A spraying drone keeps its power board in a six-sided well that opens downward. This part closes the well against spray mist and lets the cables out.

Datum: centre of the well's mouth, on the rim's lower face; x to the right, y forward.
- Mouth 138 mm across flats, one flat facing +x; the rim around it is 3.5 mm wide.
- Four bosses, bored for M3 screws, at (±61.5, ±35.5); their tips stand 1.85 mm below the rim.
- A 2.5 mm foam ring as wide as the rim lies between rim and cover, and must be kept in place.
- Two pairs of battery leads leave at (±18, -46). Their sockets, 26 x 13 mm in section, are already soldered on and must pass through. Rubber grommets then close the holes.
- Five thin cables leave at the centre, in a grommet for an 18 mm hole.
- Water that gets in must run out.
- Outdoors, -20 to 50 °C. 3,000 a year.

The cover is a flat plate with short ribs and plain holes, all along one draw, so it is injection moulded in PA6-GF30 in a simple two-part tool.

The plate is 2.4 mm thick and follows the rim's outside, 145 mm across flats. It seats on the four boss tips, so the screws can't crush the foam: 2.5 mm is squeezed to 1.85 mm and no further.

Six ribs stand 4.35 mm high, one along each flat. They cross the 1.85 mm gap and enter the well by 2.5 mm, 0.4 to 0.5 mm from its wall. They centre the cover and keep the foam ring from creeping inward.

A 26 x 13 mm socket measures 29.1 mm across its corners, so the lead holes are 30 mm. At 36 mm centres that leaves a 6 mm bridge between them. The signal hole is 18 mm. Two 2.5 mm drains sit at (0, ±70), in the front and rear corners of the well.

The part in build123d (millimetres):

```python
"""Underside cover. z points up from the plate's upper face, which lies 1.85 mm below the rim; x and y are the brief's."""

import math
from build123d import *

ARM_ANGLES = range(0, 360, 60)
DRAFT = 1
CLEAR_3 = 3.4
WELL_R = 69
WELL_WALL = 3.5
COVER_SCREWS, COVER_T, COVER_GAP, DRAIN_D, COVER_DRAIN_Y = (123, 71), 2.4, 1.85, 2.5, 70
GROMMETS, MAIN_HOLE, SIGNAL_HOLE = [(-18, -46), (18, -46)], 30, 18  # a main socket passes its hole, so the harness goes in ready made
UP = (0, 0, 1)


def slope(length, angle=DRAFT):
    return length * math.tan(math.radians(angle))


def polar(r, angle):
    return r * math.cos(math.radians(angle)), r * math.sin(math.radians(angle))


def grid(size):
    return [(sx * size[0] / 2, sy * size[1] / 2) for sx in (-1, 1) for sy in (-1, 1)]


def corners(points):
    """Each corner of an outline, anticlockwise: place, radius, and the ways to its neighbours."""
    if sum(a[0] * b[1] - b[0] * a[1] for a, b in zip(points, points[1:] + points[:1])) < 0:
        points = points[::-1]
    for before, here, after in zip(points[-1:] + points[:-1], points, points[1:] + points[:1]):
        at = Vector(*here[:2])
        yield at, sum(here[2:]), (Vector(*before[:2]) - at).normalized(), (Vector(*after[:2]) - at).normalized()


def inset(points, by):
    moved = []
    for at, r, back, on in corners(points):
        left, right = Vector(back.Y, -back.X), Vector(-on.Y, on.X)
        to = at + (left + right) * (by / (1 + left.dot(right)))
        moved.append((to.X, to.Y, r and max(r - math.copysign(1, on.cross(back).Z) * by, 0.3)))
    return moved


def sides(points):
    runs = []
    for at, r, back, on in corners(points):
        half = math.radians(back.get_angle(on)) / 2
        runs.append([at + back * (r / math.tan(half)), at + (back + on).normalized() * (r / math.sin(half) - r), at + on * (r / math.tan(half))] if r else [at])
    edges = []
    for run, following in zip(runs, runs[1:] + runs[:1]):
        edges += [Edge.make_three_point_arc(*run)] if len(run) == 3 else []
        edges += [Edge.make_line(run[-1], following[0])] if (run[-1] - following[0]).length > 1e-6 else []
    return edges


def oblong(x0, x1, y0, y1, r=0):
    return [(x0, y0, r), (x1, y0, r), (x1, y1, r), (x0, y1, r)]


def hexagon(apothem, r=0):
    return [(*polar(apothem / math.cos(math.pi / 6), a + 30), r) for a in range(0, 360, 60)]


def stack(points, levels, plane=Plane.XY):
    """A ruled body through an outline at several levels (height, inset)."""
    def wall(a, b):
        if a.geom_type == GeomType.LINE:
            return Face(Wire.make_polygon([a @ 0, a @ 1, b @ 1, b @ 0]))
        if (b.arc_center - a.arc_center).cross(Vector(UP)).length > 1e-6:
            return Face.make_surface_from_curves(a, b)
        return Face.revolve(Edge.make_line(a @ 0, b @ 0), math.degrees(a.length / a.radius), Axis(a.arc_center, (a @ 0 - a.arc_center).cross(a % 0)))

    rims = [[edge.move(Pos(0, 0, h)) for edge in sides(inset(points, by))] for h, by in levels]
    walls = [wall(a, b) for low, high in zip(rims, rims[1:]) for a, b in zip(low, high)]
    return Solid(Shell([Face(Wire(rims[0])), *walls, Face(Wire(rims[-1]))])).move(plane.location)


def drafted(points, wide, narrow, angle=DRAFT, plane=Plane.XY):
    return stack(points, [(wide, 0), (narrow, slope(abs(narrow - wide), angle))], plane)


COVER_PLAN = hexagon(WELL_R + WELL_WALL, 6)

with BuildPart() as part:
    add(drafted(COVER_PLAN, 0, -COVER_T))
    add([Rot(0, 0, a) * drafted(oblong(WELL_R - 2.3, WELL_R - 0.3, -24, 24), 0, COVER_GAP + 2.5, 3) for a in ARM_ANGLES])
    for places, d in ((grid(COVER_SCREWS), CLEAR_3), (GROMMETS, MAIN_HOLE), ([(0, 0)], SIGNAL_HOLE), ([(0, -COVER_DRAIN_Y), (0, COVER_DRAIN_Y)], DRAIN_D)):
        with Locations(*places):
            Hole(d / 2)

result = part.part
```
